One side of a welding robot's tilting wrist hangs on this hollow journal, which also houses the shaft that drives the tool axis through it. Measured outward from the wrist's middle plane: the wrist body has a 38 mm bore and a face at 57, with a 39 × 1.5 O-ring in a step there and, outside the ring, five open 5.5 mm holes on a 50 mm circle, 36° apart and centred on the side away from the tool; a bevel pinion ends at 45; the fork's 60 × 78 × 10 bearing sits from 61 to 71; a pulley's rim begins at 74. The 12 mm shaft runs in two sealed 12 × 24 × 6 ball bearings. The fork bearing carries about 200 N at rest and several times that in fast moves; at peak the shaft adds some 700 N from the gear and 250 N from the belt. Grease lies inside, welding dust outside. Yearly need: 400.

Everything here depends on round seats running true to each other, so the journal is one turned piece of 42CrMo4 with its seats ground.

A 37.97 mm spigot, 12 long, centres it in the wrist. The flange behind it bears on the wrist's face, squeezes the O-ring, and carries the fork bearing on a 60.01 mm seat, a light press. A 65 mm collar stops the bearing at 71 without touching its outer ring. The piece ends at 73.5, half a millimetre short of the pulley's rim.

The shaft bearings sit in 23.99 mm bores at the two ends, 22.5 mm between centres, as far apart as the length allows, to steady the overhung pinion. The 20 mm bore between them leaves a shoulder for each.

If the three bearing seats ran square into their shoulders, the grinding wheel would leave a radius there that can hold a ring off. So each seat has a relief at its shoulder, 1 mm wide and 0.2 mm deep, in which the wheel runs out.

Four M4 screws, sunk 4.5 mm on a 49 mm circle, pass between shaft bore and bearing seat and leave the end face clear for the pulley. They stand 54° and 126° to either side of the tool's direction, clear of the five holes in the wrist's face.

The model, in build123d:

```python
"""Trunnion."""

import math
from dataclasses import dataclass, replace
from functools import cache
from build123d import *

SHOULDER_X, SHOULDER_Z = 220, 495
ARM_LENGTH, ELBOW_OFFSET, FOREARM_LENGTH = 750, 230, 1015
ARM_LEAN, FOREARM_RISE, WRIST_DROP = 25, 30, 75
STOCK = 3  # on every machined face of a casting
LEAD = 0.6  # lead-in of seats and spigots
FLIP = Rot(180, 0, 0)
FLOOR = Location()
SIDE = Plane.XZ.location  # x forward, y up, z to the lower arm's side
SHOULDER = SIDE * Pos(SHOULDER_X, SHOULDER_Z)
ARM = SHOULDER * Rot(0, 0, 90 + ARM_LEAN)
ARM_TOP = ARM * Pos(ARM_LENGTH, 0)
ELBOW_HUB = ARM_TOP * Rot(0, 0, FOREARM_RISE - 90 - ARM_LEAN)
ELBOW = ELBOW_HUB * Pos(0, ELBOW_OFFSET)  # x is the fourth axis; the elbow, the fork and their covers are measured from here
PIVOT = ELBOW * Pos(FOREARM_LENGTH, 0)
WRIST = PIVOT * Rot(0, 0, -WRIST_DROP)
CROSS = WRIST * FLIP  # the piece's own frame: z along the shaft, outward from the wrist's middle plane; x toward the tool


def up(frame, z):
    """The face at height z that looks along the frame's z."""
    return frame * Pos(0, 0, z)


def down(frame, z):
    """The face at height z that looks against the frame's z; its y runs backward."""
    return frame * Pos(0, 0, z) * FLIP


def polar(r, angle, x=0, y=0):
    return x + r * math.cos(math.radians(angle)), y + r * math.sin(math.radians(angle))


def ring(pcd, count, start=0):
    return [polar(pcd / 2, start + 360 * k / count) for k in range(count)]


def mirrored(points):
    """Points or circles as seen from the other side."""
    return [(p[0], -p[1], *p[2:]) for p in reversed(points)]


def broken(profile):
    """A half section (r, z); a third number breaks that corner by so much."""
    points = []
    for k, (r, z, *edge) in enumerate(profile):
        ways = [(Vector(*profile[(k + step) % len(profile)][:2]) - Vector(r, z)).normalized() * edge[0] for step in (-1, 1)] if edge else [Vector()]
        points += [(r + way.X, z + way.Y) for way in ways]
    return points


def section(profile):
    return Face(Wire.make_polygon([(r, 0, z) for r, z in broken(profile)]))


def turned(*profile):
    return Solid.revolve(section(profile), 360, Axis.Z)


PITCH = {3: 0.5, 4: 0.7, 5: 0.8, 6: 1, 8: 1.25, 10: 1.5, 12: 1.75}
CLEARANCE = {3: 3.4, 4: 4.5, 5: 5.5, 6: 6.6, 8: 9, 10: 11}
COUNTERBORE = {3: 6, 4: 8, 5: 10, 6: 12, 8: 15, 10: 18}
CAP_HEAD = {3: (5.5, 2.5), 4: (7, 3), 5: (8.5, 4), 6: (10, 5), 8: (13, 6), 10: (16, 8), 12: (18, 10)}  # ISO 4762: head, key
BUTTON_HEAD = {3: (5.7, 1.65, 2), 4: (7.6, 2.2, 2.5), 5: (9.5, 2.75, 3), 6: (10.5, 3.3, 4), 8: (14, 4.4, 5)}  # ISO 7380: head, height, key
SUNK_HEAD = {3: (6.72, 2), 4: (8.96, 2.5)}  # ISO 10642: head, key
WASHER = {5: (5.3, 10, 1), 8: (8.4, 16, 1.6), 10: (10.5, 20, 2)}  # ISO 7089, 300 HV: bore, outside, thick


@dataclass
class Holes:
    """Holes drilled into a face, whose z points out of the metal."""
    name: str
    face: Location
    points: list
    d: float
    depth: float
    thread: float = 0  # tapped so deep
    pitch: float = 0
    through: bool = False
    reamed: bool = False
    sink: tuple = (0, 0)  # counterbore: across, deep
    cone: float = 0  # countersink: across
    above: float = 0  # metal that stands above the face

    def solids(self):
        r, (wide, deep) = self.d / 2, self.sink
        mouth = [(r, -deep), (wide / 2, -deep), (wide / 2, self.above)] if wide else [(r, r - self.cone / 2), (self.cone / 2, 0)] if self.cone else [(r, self.above)]
        hole = turned((0, -self.depth), (r, -self.depth), *mouth, (0, self.above))
        return [self.face * Pos(x, y) * hole for x, y in self.points]

    def from_behind(self):
        return replace(self, face=down(self.face, -self.depth), points=mirrored(self.points))


@dataclass
class Screws:
    """Like screws whose heads bear on one face; grip is what they pass before their thread holds."""
    name: str
    m: int
    length: int
    face: Location
    points: list
    grip: float
    standard: str = "ISO4762"

    @property
    def copies(self):
        return [f"{self.name}-{k + 1}" for k in range(len(self.points))]

    def placed(self):
        return [self.face * Pos(x, y) * make_screw(self.standard, self.m, self.length) for x, y in self.points]

    def clear(self, sunk=0, start=0, depth=None):
        """The clearance holes: counterbored by sunk, or in a piece that lies start below the heads."""
        wide = COUNTERBORE[self.m] if sunk else 0
        cone = SUNK_HEAD[self.m][0] if self.standard == "ISO10642" and not start else 0
        return Holes(self.name + "s", up(self.face, sunk - start), self.points, CLEARANCE[self.m], depth or self.grip + sunk - start, through=True, sink=(wide, sunk), cone=cone)

    def washers(self):
        return [self.face * Pos(x, y, -WASHER[self.m][2]) * make_ring(*WASHER[self.m]) for x, y in self.points]

    def under_washers(self, top=0):
        """The clearance holes of screws with washers, counterbored from a face that lies top above their threads."""
        _, wide, thick = WASHER[self.m]
        sink = (wide + 1, top + thick - self.grip) if top else (0, 0)
        return Holes(self.name + "s", up(self.face, sink[1] - thick), self.points, CLEARANCE[self.m], top or self.grip - thick, through=True, sink=sink)

    def spot_faces(self, d=0):
        """Flat seats for the heads on a cast face."""
        return Holes(self.name + " seats", self.face, self.points, d or COUNTERBORE[self.m], 0, above=STOCK)

    def tapped(self, through=0):
        thread = through or math.ceil(2 * (self.length - self.grip + 1.6 * PITCH[self.m])) / 2
        depth = through or thread + math.ceil(3.4 * PITCH[self.m]) / 2
        return Holes(self.name + "s", up(self.face, -self.grip), self.points, self.m, depth, thread=thread, through=bool(through))


def machine(features, frame=FLOOR):
    """Cuts these features, one after another, from the piece being built, which stands in this frame."""
    for feature in features:
        add([frame.inverse() * solid for solid in feature.solids()], mode=Mode.SUBTRACT, clean=False)


FIT = 0.03  # a spigot is so much under its bore
K5 = 0.01
FAR_BEARING, FAR_BEARING_Z = (60, 78, 10), 61
WRIST_HALF = 57
TRUNNION_D, TRUNNION_FROM, TRUNNION_END, CROSS_BEARING = 38, 45, 73.5, (12, 24, 6)
TRUNNION_SCREWS = Screws("Trunnion screw", 4, 20, up(CROSS, TRUNNION_END - 4.5), [polar(24.5, a) for a in (-126, -54, 54, 126)], TRUNNION_END - 4.5 - WRIST_HALF)
TRUNNION_CUTS = [TRUNNION_SCREWS.clear(sunk=4.5)]
CROSS_SEAT = (CROSS_BEARING[1] - 0.01) / 2
RELIEF = (1, 0.2)  # for the grinding wheel, at the shoulder of each bearing seat: wide, deep
TRUNNION_PROFILE = [(CROSS_SEAT, TRUNNION_FROM, 0.4), (TRUNNION_D / 2 - FIT / 2, TRUNNION_FROM, LEAD), (TRUNNION_D / 2 - FIT / 2, WRIST_HALF), (FAR_BEARING[0] / 2 + K5 / 2, WRIST_HALF, LEAD), (FAR_BEARING[0] / 2 + K5 / 2, FAR_BEARING_Z + FAR_BEARING[2] - RELIEF[0]),
                    (FAR_BEARING[0] / 2 + K5 / 2 - RELIEF[1], FAR_BEARING_Z + FAR_BEARING[2] - RELIEF[0]), (FAR_BEARING[0] / 2 + K5 / 2 - RELIEF[1], FAR_BEARING_Z + FAR_BEARING[2]),
                    (32.5, FAR_BEARING_Z + FAR_BEARING[2]), (32.5, TRUNNION_END, 0.4), (CROSS_SEAT, TRUNNION_END, 0.4), (CROSS_SEAT, TRUNNION_END - CROSS_BEARING[2] + RELIEF[0]),
                    (CROSS_SEAT + RELIEF[1], TRUNNION_END - CROSS_BEARING[2] + RELIEF[0]), (CROSS_SEAT + RELIEF[1], TRUNNION_END - CROSS_BEARING[2]), (10, TRUNNION_END - CROSS_BEARING[2]),
                    (10, TRUNNION_FROM + CROSS_BEARING[2]), (CROSS_SEAT + RELIEF[1], TRUNNION_FROM + CROSS_BEARING[2]),
                    (CROSS_SEAT + RELIEF[1], TRUNNION_FROM + CROSS_BEARING[2] - RELIEF[0]), (CROSS_SEAT, TRUNNION_FROM + CROSS_BEARING[2] - RELIEF[0])]


def turned_piece(profile, features=(), frame=FLOOR):
    with BuildPart() as piece:
        revolve(section(profile), Axis.Z)
        machine(features, frame)
    return piece.part


def hexagon(across, z0, z1):
    return Solid.extrude(Face(Wire.make_polygon([(*p, z0) for p in ring(across / math.cos(math.pi / 6), 6)])), (0, 0, z1 - z0))


@cache
def make_screw(standard, m, length):
    r = m / 2
    if standard == "ISO4762":
        (wide, key), top = CAP_HEAD[m], m
        head = [(r, 0), (wide / 2, 0), (wide / 2, top, 0.1 * m)]
    elif standard == "ISO7380":
        wide, top, key = BUTTON_HEAD[m]
        head = [(r, 0), (wide / 2, 0), (wide / 2, 0.15 * top), (0.44 * wide, 0.45 * top), (0.34 * wide, 0.78 * top), (0.62 * key, top)]
    elif standard == "ISO10642":
        (wide, key), top = SUNK_HEAD[m], 0
        head = [(r, r - wide / 2), (wide / 2, 0)]
    else:
        key, top, head = m / 2, 0, [(r, 0)]
    with BuildPart() as screw:
        revolve(section([(0, -length), (r, -length, 0.1 * m), *head, (0, top)]), Axis.Z)
        add(hexagon(key, top - 0.4 * m, top), mode=Mode.SUBTRACT)
    return screw.part


@cache
def make_ring(bore, outside, thick):
    return turned_piece([(bore / 2, 0), (outside / 2, 0), (outside / 2, thick), (bore / 2, thick)])


profile = TRUNNION_PROFILE
features = TRUNNION_CUTS
frame = CROSS

with BuildPart() as piece:
    revolve(section(profile), Axis.Z)
    machine(features, frame)

result = piece.part
```
